A battery cart's cabinet needs its control panel, rear wall and far wall. A separate wall closes the fourth side. Heights are from the deck, in mm.

- Outside: 240 long, 458 wide. A lid seals on a rim at 279.8; its lip hangs down to 264 outside.
- Panel: four 12 mm buttons with 18 mm bezels, an M7 speed knob with a locating tab 7.8 from its axis, a meter body of 45.2 x 26.2, and two M3 screws for a board, 86 apart across and 22 in height.
- Rear wall: lock barrel, 19 mm with flats at 16, in the middle at 241; M16 charging socket; fuse holder on two self-clinching M4 studs, for 4 mm holes, 60 apart.
- Far wall: 6.35 mm aerial thread. A hood, 116 wide and 80 high, centred at 222, covers the air inlet.
- Charging gas: at least 6 cm² of inlet, and as much outlet higher up.
- Gloved hands, spray. 300 a year.

Three walls from one sheet leave only two bends and no corner welds on the visible sides. The blank is 1.21 mm DC01, laser-cut with every opening and folded to a U with a 1.3 mm inside radius. It is too large to tumble, so its edges are brushed to a 0.3 mm break before powder coating.

Controls stand in two rows of three, 44 mm apart (48 mm to the wider meter) and 45 mm between rows. That leaves 26 mm between button bezels for a gloved finger. Round holes have room for the coat: 12.4 mm for the buttons, 16.4 for the socket. The lock's hole has flats, so the barrel can't turn.

Air enters by five slots of 100 x 4 mm under the hood, about 20 cm². Gas leaves by three more at 272 mm in the rear wall, about 12 cm², just under the rim and behind the lid's lip, where spray doesn't reach directly.

The model, in CadQuery:

```python
"""Cabinet shell. Heights here count from the floor under the cart, 264 below the deck; the panel is the near wall, at -y."""

import cadquery as cq

THIN = 1.21
THIN_R = 1.3
CLEAR = {3: 3.4, 4: 4.5, 5: 5.5, 6: 6.6, 8: 9, 10: 11, 12: 12.5}  # clearance holes
BREAK = 0.3  # cut edges of sheet pieces too large to tumble are brushed off at the bench, before any coat
DECK_Z = 264
CAB_X0, CAB_L, CAB_W, CAB_H = 146, 240, 458, 284
CAB_X, CAB_TOP = CAB_X0 + CAB_L / 2, DECK_Z + CAB_H
SEAL_GAP = 3
SHELL_H = CAB_H - THIN - SEAL_GAP
SLOT_L, SLOT_W, SLOT_PITCH, SLOT_Z, SLOTS = 100, 4, 12, 470, 5  # battery vents in the far wall
GAS_SLOTS, GAS_PITCH, GAS_Z = 3, 140, CAB_TOP - 12  # hydrogen leaves by slots at the top of the rear wall, behind the lid's lip
AERIAL_AT, AERIAL_HOLE = (175, 500), 6.8  # (x, z) on the far wall, clear of the deck and in view along the row
PANEL_PITCH, TOP_ROW, LOW_ROW = 44, 513, 468
FORWARD_AT, STOP_AT, REVERSE_AT = [(CAB_X + k * PANEL_PITCH, TOP_ROW) for k in (-1, 0, 1)]
POWER_AT, KNOB_AT, METER_AT = (CAB_X - PANEL_PITCH, LOW_ROW), (CAB_X, LOW_ROW), (314, LOW_ROW)
BUTTONS = (FORWARD_AT, STOP_AT, REVERSE_AT, POWER_AT)
BUTTON_HOLE, POT_HOLE, POT_TAB, POT_TAB_HOLE, METER_CUT = 12.4, 7.5, 7.8, 3.2, (45.5, 26.5)
LOCK_Z = 505
LOCK_HOLE = 19.4
LOCK_FLATS = 16.4
CHARGE_AT, CHARGE_HOLE = (-130, 490), 16.4  # (y, z) in the rear wall
FUSES_AT, FUSES_PITCH = (-195, 480), 60  # (y, z) on the rear wall
FUSES_STUDS = [(FUSES_AT[0], FUSES_AT[1] + side * FUSES_PITCH / 2) for side in (-1, 1)]
BOARD_AT = (285, 409)
BOARD_HOLES = [(43, -7), (-43, 15)]
BOARD_SCREWS = [(BOARD_AT[0] - x, BOARD_AT[1] + y) for x, y in BOARD_HOLES]
STUD_D = 4


def panel_holes():
    """The near wall's openings, in (x, z)."""
    holes = cq.Workplane("XZ")
    for d, places in (
        (BUTTON_HOLE, BUTTONS),
        (POT_HOLE, [KNOB_AT]),
        (POT_TAB_HOLE, [(KNOB_AT[0] + POT_TAB, KNOB_AT[1])]),
        (CLEAR[3], BOARD_SCREWS),
    ):
        holes = holes.pushPoints(places).circle(d / 2)
    return holes.pushPoints([METER_AT]).rect(*METER_CUT).extrude(CAB_W)


def rear_holes():
    """The rear wall's openings, in (y, z)."""
    lock = cq.Workplane("YZ", origin=(0, 0, LOCK_Z))
    flats = lock.rect(2 * LOCK_HOLE, LOCK_FLATS).extrude(CAB_X)
    lock = cq.Workplane("YZ", origin=(0, 0, LOCK_Z)).circle(LOCK_HOLE / 2).extrude(CAB_X).intersect(flats)
    gas = (
        cq.Workplane("YZ", origin=(0, 0, GAS_Z))
        .rarray(GAS_PITCH, 1, GAS_SLOTS, 1)
        .slot2D(SLOT_L, SLOT_W)
        .extrude(CAB_X)
    )
    return (
        cq.Workplane("YZ")
        .pushPoints([CHARGE_AT])
        .circle(CHARGE_HOLE / 2)
        .pushPoints(FUSES_STUDS)
        .circle(STUD_D / 2)
        .extrude(CAB_X)
        .union(lock)
        .union(gas)
    )


def far_holes():
    """The far wall's openings, in (x, z)."""
    return (
        cq.Workplane("XZ")
        .pushPoints([(CAB_X, SLOT_Z + k * SLOT_PITCH) for k in range(SLOTS)])
        .slot2D(SLOT_L, SLOT_W)
        .pushPoints([AERIAL_AT])
        .circle(AERIAL_HOLE / 2)
        .extrude(-CAB_W)
    )


inside = (
    cq.Workplane("XY", origin=(CAB_X0 + THIN, 0, DECK_Z))
    .box(CAB_L, CAB_W - 2 * THIN, SHELL_H, centered=(False, True, False))
    .edges("|Z and <X")
    .fillet(THIN_R)
)
shell = (
    cq.Workplane("XY", origin=(CAB_X0, 0, DECK_Z))
    .box(CAB_L, CAB_W, SHELL_H, centered=(False, True, False))
    .edges("|Z and <X")
    .fillet(THIN_R + THIN)
    .cut(inside)
)
# where the cut faces of the sheet meet its two skins
shell = (
    shell.faces("<Z or >Z or >X")
    .edges()
    .filter(lambda edge: abs(edge.Length() - THIN) > 0.001)
    .chamfer(BREAK)
)
shell = shell.cut(panel_holes()).cut(far_holes()).cut(rear_holes())

result = shell
```
